A coreless motor drives the gear train of a tiny servo through this pinion. Heights count from the motor's front face.

- Shaft: 0.7 mm across, 0.8 mm long, with a knurl of 0.74 mm over its last 0.6 mm.
- The shaft passes a 2.6 mm hole in a deck whose top is at 1.0 mm.
- Mating wheel: 45 teeth, module 0.125, pressure angle 25 degrees, tip radius 2.84 mm, on an axis 3.25 mm away. Its teeth lie between 1.15 and 1.85 mm.
- Reduction to that wheel: 5.6 to 1.
- Another wheel passes overhead at 3.25 mm.
- Torque up to 0.5 mN·m; about 33,000 rpm at work, 55,000 free.
- Greased, indoors and out, up to 80 °C at the motor.
- 200,000 a year, fitted by hand press.

A ratio of 5.6 against 45 teeth means eight teeth, and at this module their root circle is 0.70 mm across. That is the shaft's own diameter, so the teeth can't be bored to go over it. I put them beyond the shaft's end, on a hub 2.1 mm across and 0.85 mm long that does the gripping.

The hub's blind bore is 0.68 mm across and 0.7 mm deep, a press fit on the knurl with 0.7 mm of wall around it. The hub turns freely in the deck's hole and ends 0.2 mm below the wheel. The teeth are 1 mm long, so they cover the wheel's 0.7 mm face with some error in the pressing depth.

Tooth load is only 0.5 / 0.45 mm = 1.1 N, so unfilled PA6 will do. It is moulded, with the gate in the middle of the free toothed end, where its mark touches nothing.

The part in CadQuery (millimetres):

```python
"""Motor pinion. z = 0 is the hub's open end, 0.1 mm above the motor's front face when pressed home; the teeth point up."""

import cadquery as cq
from math import acos, atan2, cos, degrees, hypot, pi, radians, sin, sqrt, tan


class Stage:
    def __init__(self, module, pinion, wheel, centres, pressure_angle, shift, pinion_addendum, wheel_addendum, backlash):
        self.module, self.pinion, self.wheel = module, pinion, wheel
        self.centres, self.pressure_angle, self.shift = centres, pressure_angle, shift
        self.pinion_addendum, self.wheel_addendum, self.backlash = pinion_addendum, wheel_addendum, backlash


STAGE_1 = Stage(0.125, 8, 45, 3.25, 25, 0.55, 0.75, 1.25, 0.04)
TIP_CLEARANCE = 0.06
FLANK_RUN_OUT = 0.2  # modules of roll by which the involute goes on below the mate's reach
PINION_L, PINION_HUB_D, PINION_HUB_L, PINION_BORE_D, PINION_BORE_L = 1.85, 2.1, 0.85, 0.68, 0.7


def polar(radius, angle):
    return radius * cos(angle), radius * sin(angle)


def involute(angle):
    return tan(angle) - angle


def gears_of(stage):
    """Teeth, shift, base radius and tip radius of the pinion and of the wheel, which takes the shift that the centre distance leaves."""
    alpha, teeth = radians(stage.pressure_angle), stage.pinion + stage.wheel
    working = acos(stage.module * teeth / 2 * cos(alpha) / stage.centres)
    wheel_shift = (involute(working) - involute(alpha)) * teeth / (2 * tan(alpha)) - stage.shift
    return [(count, shift, stage.module * count / 2 * cos(alpha), stage.module * (count / 2 + shift + addendum))
            for count, shift, addendum in ((stage.pinion, stage.shift, stage.pinion_addendum), (stage.wheel, wheel_shift, stage.wheel_addendum))]


def gear_outline(stage, gear, mate):
    """Involute spur teeth, the first one centred on +x; each root leaves its flanks on their tangents, outside the path of the mate's tips."""
    (teeth, shift, base_r, tip_r), (*_, mate_base_r, mate_tip_r) = gear, mate
    alpha, step = radians(stage.pressure_angle), 2 * pi / teeth
    root_r = stage.centres - mate_tip_r - TIP_CLEARANCE
    first_contact = sqrt(stage.centres ** 2 - (base_r + mate_base_r) ** 2) - sqrt(mate_tip_r ** 2 - mate_base_r ** 2)
    foot_roll, tip_roll = max(0, first_contact - FLANK_RUN_OUT * stage.module), sqrt(tip_r ** 2 - base_r ** 2)

    def half_gap(roll):
        return (pi / 2 - 2 * shift * tan(alpha) + stage.backlash / 2 / stage.module) / teeth - involute(alpha) + involute(atan2(roll, base_r))

    rolls = [foot_roll + (tip_roll - foot_roll) * sqrt(k / 4) for k in range(5)]
    foot_x, foot_y = polar(hypot(base_r, foot_roll), half_gap(foot_roll))
    corner_y = foot_y - (foot_x - root_r) * tan(half_gap(foot_roll) + atan2(foot_roll, base_r))
    gap = []
    for side in (1, -1):
        flank = [cq.Vector(*polar(hypot(base_r, roll), side * half_gap(roll))) for roll in rolls]
        gap.append(cq.Edge.makeSpline(flank))
        gap.append(cq.Edge.makeBezier([flank[0], cq.Vector(root_r, side * corner_y), cq.Vector(root_r, 0)]))
    gap.append(cq.Edge.makeLine(cq.Vector(*polar(tip_r, half_gap(tip_roll))), cq.Vector(*polar(tip_r, step - half_gap(tip_roll)))))
    turns = [cq.Location((0, 0, 0), (0, 0, 1), degrees(step * (k + 0.5))) for k in range(teeth)]
    return cq.Sketch().face([edge.moved(turn) for turn in turns for edge in gap]).clean()


def pinion_outline(stage):
    return gear_outline(stage, *gears_of(stage))


hub = (
    cq.Workplane("XY")
    .circle(PINION_HUB_D / 2)
    .extrude(PINION_HUB_L)
    .faces("<Z")
    .workplane()
    .hole(PINION_BORE_D, PINION_BORE_L)
    .faces("<Z")
    .edges(cq.selectors.RadiusNthSelector(0))
    .chamfer(0.05)
)
toothing = (
    cq.Workplane("XY")
    .workplane(offset=PINION_HUB_L)
    .placeSketch(pinion_outline(STAGE_1))
    .extrude(PINION_L - PINION_HUB_L)
)

result = hub.union(toothing)
```
